The gate closes a small snap hook that holds a flag outdoors. Take its rivet axis as datum. The rivet is 1.4 mm and passes through a frame tongue 1.5 mm thick, which sweeps up to 3 mm from the rivet toward the gate's free end.

Inside the gate, out of reach of the cloth, sits a coil spring 3.5 mm across. It starts 4.4 mm from the rivet and is 10.5 mm long with the gate shut, pushing 12 N. A flat pusher 3.4 mm wide and 1 mm thick slides ahead of it.

The gate shuts on the frame's nose, 1.5 mm thick, whose 45 degree face crosses the gate's axis 17.7 mm from the rivet. The nose comes from the outer side, and the gate's tip may wander 0.55 mm sideways. Opened inward, the tip stops on the frame, and a thumb may then press 100 N at the middle. Make 60,000 a year, bright and rustproof.

The hidden spring makes this a barrel: 6061-T6 bar, 4.6 mm across, drilled and parted, slotted, cross-drilled, polished and bright anodised. The bore is 3.7 mm, which guides the spring and passes the pusher. It is 17 mm deep from the hinge end, so its floor lies 14.9 mm from the rivet, where the spring ends.

The wall is 0.45 mm. With 100 N at the middle the tube sees about 480 N mm / 5.6 mm³ = 86 MPa.

A 1.6 mm slot right through the hinge end straddles the tongue with 0.1 mm of play. It runs 3.7 mm past the rivet, clear of the tongue's sweep. The rivet holes are 1.45 mm, drilled in line.

The free end stays solid and is slotted on the outer side only. That slot is 3 mm wide, so the nose has 0.75 mm each side for the tip's wander. Its 45 degree floor lands on the nose and stops the gate. Both rims have 0.2 mm chamfers.

CAD program (CadQuery, mm):

```python
"""Gate."""

import cadquery as cq

END_T = 1.5  # nose and tongue, as sized
LAND_X = 1.5  # where the nose's 45 degree land crosses the gate's axis
PIVOT = (19.2, 0)
GATE_D = 4.6
GATE_L = 21.5
GATE_HEEL = 2.1  # behind the rivet
GATE_EDGE = 0.2  # both rims are broken
GATE_BORE = 3.7
GATE_DEPTH = 17
SLOT_W = END_T + 0.1  # straddles the tongue
NOSE_SLOT_W = 3  # finds the nose in spite of the hinge's side play
SLOT_L = 5.8
GATE_HOLE_D = 1.45

gate = (
    cq.Workplane("YZ", origin=(GATE_HEEL, 0, 0))
    .circle(GATE_D / 2)
    .extrude(-GATE_L)
    .edges("%CIRCLE")
    .chamfer(GATE_EDGE)
    .faces(">X")
    .workplane()
    .hole(GATE_BORE, GATE_DEPTH)
)

slot = cq.Workplane("XY").box(2 * SLOT_L, 2 * GATE_D, SLOT_W).translate((GATE_HEEL, 0, 0))

nose_slot = (
    cq.Workplane("XY")
    .transformed(offset=(LAND_X - PIVOT[0], 0, 0), rotate=(0, 0, 45))
    .moveTo(-GATE_D, 0)  # its slanted floor lands on the nose
    .rect(2 * GATE_D, 2 * GATE_D)
    .extrude(NOSE_SLOT_W / 2, both=True)
)

rivet_hole = cq.Workplane("XY").circle(GATE_HOLE_D / 2).extrude(GATE_D, both=True)

result = gate.cut(slot).cut(nose_slot).cut(rivet_hole)
```
